Where an actuator's aluminium tube stands on its zinc gearbox, a nitrile gasket 3 mm thick seals the joint and should be squeezed by 10 to 30%, but it must not carry the clamping force of the four M5 bolts. Each bolt needs a hard stop around it, 24,000 a year in all, that also takes a quarter of the actuator's 11,350 N pull as compression. The bolts pass through 5.5 mm holes in the gearbox into threads in the tube's corners, where the tube's material ends 5 mm from the bolt axis, and the gasket has an 8.7 mm hole at each bolt.

Rubber under a bolt creeps and the bolt goes slack, so metal has to set the gap. A ring 2.5 mm high squeezes the gasket by 0.5 / 3 = 17% and then stops the joint, however hard the bolt is tightened.

The outside is 9 mm. That stays 0.5 mm inside the tube's corner and is 0.3 mm larger than the gasket's hole, so the rubber grips the ring and holds it in place during assembly. The 5.3 mm bore clears the bolt.

The pull adds at most 11,350 / 4 = 2,840 N to each ring, over 41.6 mm²: 68 MPa, on top of the bolt's preload. Steel bears this without settling.

With 24,000 a year of a plain ring, cutting time is most of the cost. Free-cutting steel bar is drilled, turned and parted off on an automatic lathe, then zinc-plated against damp.

The part in FreeCAD (millimetres):

```python
"""Tube spacer."""

import FreeCAD as App
import Part
from FreeCAD import Vector

CUSHION_GAP = 2.5
SPACER_BORE, SPACER_D = 5.3, 9  # the bolts clamp the tube on steel spacers, not on the rubber

bore = SPACER_BORE
d = SPACER_D
height = CUSHION_GAP

result = Part.makeCylinder(d / 2, height).cut(Part.makeCylinder(bore / 2, height))
Part.show(result)
```
